Design the former on which a transformer's coil is wound and which then slides onto the iron core. Datum: the centre of the bore.

Requirements:
- Core tongue 50 x 60 mm. The yokes are 75 mm apart and the outer legs' inner faces 100 mm apart.
- The coil builds up 19.7 mm all round, from wire up to 1.12 mm. It needs 69.5 mm between end walls.
- Six leads leave over the top at one end and four at the other, in up to five places at 11 mm pitch. They are 2 mm across in their sleeves, and the lowest is centred 35.8 mm above the axis.
- At most 55 mm below the axis, to keep cooling air under the coil.
- Insulates the winding from earthed iron, at up to 130 °C, and does not feed a flame.
- At most two side slides in the tool; 20,000 a year.

Everything here is squeezed between the coil and the core, so the walls are thin: 1.9 mm for the tube and 2.4 mm for the flanges at their thickest. PA6-GF30 V0 is stiff enough at that thickness to hold against winding tension and heat, and it moulds in one shot.

The bore is 50.3 x 60.3 mm in the middle and opens by half a degree towards both ends. Two cores can then meet there and pull out, and the tongue finds its way in.

Overall length is 74.6 mm, leaving 0.4 mm between the yokes. The flanges rise 22.3 mm, 2.6 mm more than the coil, and clear the outer legs by 0.65 mm a side.

The tube's corners have a 3 mm radius so that the wire does not kink. Each flange has five 3 mm slots, open at the top. Their floor, 33.5 mm above the axis, lies below the lowest lead.

The model, in CadQuery:

```python
"""Bobbin."""

import math
import cadquery as cq

CORE_W = 150
STACK = 60
TONGUE = CORE_W / 3
BORE_PLAY, TUBE, TUBE_R = 0.3, 1.9, 3  # mates as EI bobbin 150
BOBBIN_L, FLANGE, FLANGE_H, FLANGE_R, ROOT_R = 74.6, 2.4, 22.3, 10, 1
LEAD_PITCH = 11
LEAD_SLOT = 3
LEAD_ROOT = 3.5
FORMER = (TONGUE + BORE_PLAY + 2 * TUBE, STACK + BORE_PLAY + 2 * TUBE)
WRAP_L = BOBBIN_L - 2 * FLANGE
DRAFT = 1
RIB_DRAFT = 0.5


def widening(plane, offset, width, height, length, draft):
    """A rectangular prism that widens by the draft on all four sides."""
    grow = 2 * length * math.tan(math.radians(draft))
    return (
        cq.Workplane(plane)
        .workplane(offset=offset)
        .rect(width, height)
        .workplane(offset=length)
        .rect(width + grow, height + grow)
        .loft()
    )


def bobbin_bore():
    """The bore widens from the middle to both ends."""
    half = widening("YZ", 0, TONGUE + BORE_PLAY, STACK + BORE_PLAY, BOBBIN_L / 2, RIB_DRAFT)
    return half.union(half.mirror("YZ"))


y, z = FORMER[0] / 2, FORMER[1] / 2
lean = z * math.tan(math.radians(RIB_DRAFT))
tube = (
    cq.Workplane("YZ")
    .workplane(offset=-(BOBBIN_L - FLANGE) / 2)
    .polyline([(y, 0), (y - lean, z), (lean - y, z), (-y, 0)])
    .close()
    .extrude(BOBBIN_L - FLANGE)
    .edges("|X")
    .edges(">Z")
    .fillet(TUBE_R)
)
flange = (
    cq.Workplane("XY")
    .center((WRAP_L + BOBBIN_L) / 4, 0)
    .rect(FLANGE, 2 * (y + FLANGE_H))
    .extrude(z + FLANGE_H, taper=RIB_DRAFT)
    .edges("|X")
    .edges(">Z")
    .fillet(FLANGE_R)
)
bobbin = (
    tube.union(flange)
    .union(flange.rotate((0, 0, 0), (0, 0, 1), 180))
    .edges()
    .filter(
        lambda e: abs(abs(e.Center().x) - WRAP_L / 2) < 0.5
        and 1 < e.Center().z < z + 0.1
        and abs(e.Center().y) < y + 0.1
    )
    .fillet(ROOT_R)
)
bobbin = bobbin.union(bobbin.mirror("XY")).cut(bobbin_bore())

# slots for the leads
slot = widening("XY", STACK / 2 + LEAD_ROOT, 2 * BOBBIN_L, LEAD_SLOT, FLANGE_H, DRAFT)
for i in range(-2, 3):
    bobbin = bobbin.cut(slot.translate((0, i * LEAD_PITCH, 0)))

result = bobbin
```
